In a handheld optical meter's measuring port, this part holds a 2.5 mm plug ferrule in line with a light detector. In mm from the outer face of a 2 thick plate, it sits in an 8.2 hole with flats 7.3 apart, behind which come a 0.4 tag and a 2 thick M8×0.75 nut; inside it, a 3.2×5.4 split sleeve must float in front of the ferrule's stopping plane at z 6.1, and a 5.82×3.25 cup with the detector is pressed in behind that plane. A removable barrel screws on with an M8×0.5 thread from z 3.9, seats on a cone of 15 degrees a side, 8.1 wide at z 3.1, is 7.5 wide inside up to z 7.8 and 4.5 above, and a rubber cap with a 9.3 bead grips the base; the bare mouth takes 20 N sideways, and 50,000 are made a year.

The ferrule, its sleeve and the detector must share one axis, so this is a single turned piece of free-cutting brass, nickel-plated. Its bores step down from the tail: 6, 5.8, 3.3 and 2.7 mm. One chucking cuts them all, and sleeve, cup and detector go in from behind.

The sleeve's room is 3.3 mm wide and 5.6 mm long. This leaves 0.1 and 0.2 mm of float, so the sleeve can align itself with the ferrule. A lip at the mouth keeps it in.

The nose is 4.3 mm wide and passes through the barrel with 0.1 mm all round. Its wall is 0.5 mm. With 20 N at its tip, 4.8 mm above the hub, the stress is 96 N mm / 5.1 mm³ = 19 MPa.

The 10 mm flange bears on the plate and stretches the cap's bead by 0.7 mm. The tail is 5 mm long for a stack of 4.4 mm, and its flats stop it turning. A groove between cone and thread gives the threading tool its run-out.

The model, in CadQuery:

```python
"""Detector holder."""

from math import radians, tan
import cadquery as cq

THREAD_D = 8
FLANGE_D, FLANGE_T, TAIL_Z, TAIL_AF, STOP_Z, HUB_Z, NOSE_D, NOSE_L, CHAMFER, LEAD_IN = 10, 2, -5, 7.2, 6.1, 7.3, 4.3, 6, 0.5, 0.3
SLEEVE_ROOM_D = 3.3
MOUTH_D = 2.7
MOUTH_T = 0.4
NOSE_TIP = STOP_Z + NOSE_L
STUB_D = 8
STUB_L = 2.4
HUB_D = 7.2
RELIEF_D = 7.3
RELIEF_W = 0.8
CONE_D = 8.1
CONE_L = 1.1
CONE_ANGLE = 15
CONE_Z = FLANGE_T + CONE_L
STUB_Z0, STUB_Z1 = CONE_Z + RELIEF_W, CONE_Z + RELIEF_W + STUB_L
STOP_T = 0.4
CAN_SEAT_L = 2.85
STOP_SEAT_D = 5.8
STOP_ROOM_D = 6
STOP_L = STOP_T + CAN_SEAT_L
CAN_Z = STOP_Z - STOP_L


def turned(*profile):
    """The solid of a profile (diameter, z) about Z."""
    return (
        cq.Workplane("XZ")
        .polyline([(d / 2, z) for d, z in profile])
        .close()
        .revolve(360, (0, 0, 0), (0, 1, 0))
    )


def cone_d(z):
    """The diameter of the barrel's seat at a height of the holder."""
    return CONE_D + 2 * (CONE_Z - z) * tan(radians(CONE_ANGLE))


body = [(cone_d(FLANGE_T), FLANGE_T), (CONE_D, CONE_Z), (RELIEF_D, CONE_Z), (RELIEF_D, STUB_Z0), (STUB_D, STUB_Z0),
        (STUB_D, STUB_Z1 - (STUB_D - HUB_D) / 2), (HUB_D, STUB_Z1), (HUB_D, HUB_Z)]
inside = [(STOP_SEAT_D, STOP_Z), (STOP_SEAT_D, CAN_Z), (STOP_ROOM_D, CAN_Z - LEAD_IN), (STOP_ROOM_D, TAIL_Z)]

part = turned(
    (THREAD_D - 2 * CHAMFER, TAIL_Z), (THREAD_D, TAIL_Z + CHAMFER), (THREAD_D, 0), (FLANGE_D, 0), (FLANGE_D, FLANGE_T - LEAD_IN),
    (FLANGE_D - 2 * LEAD_IN, FLANGE_T), *body, (NOSE_D, HUB_Z), (NOSE_D, NOSE_TIP - 0.2), (NOSE_D - 0.4, NOSE_TIP), (MOUTH_D + 0.4, NOSE_TIP),
    (MOUTH_D, NOSE_TIP - 0.2), (MOUTH_D, NOSE_TIP - MOUTH_T), (SLEEVE_ROOM_D, NOSE_TIP - MOUTH_T), (SLEEVE_ROOM_D, STOP_Z), *inside,
)
flats = cq.Workplane("XY").rarray(TAIL_AF + 1, 1, 2, 1).rect(1, THREAD_D).extrude(TAIL_Z)

result = part.cut(flats)
```
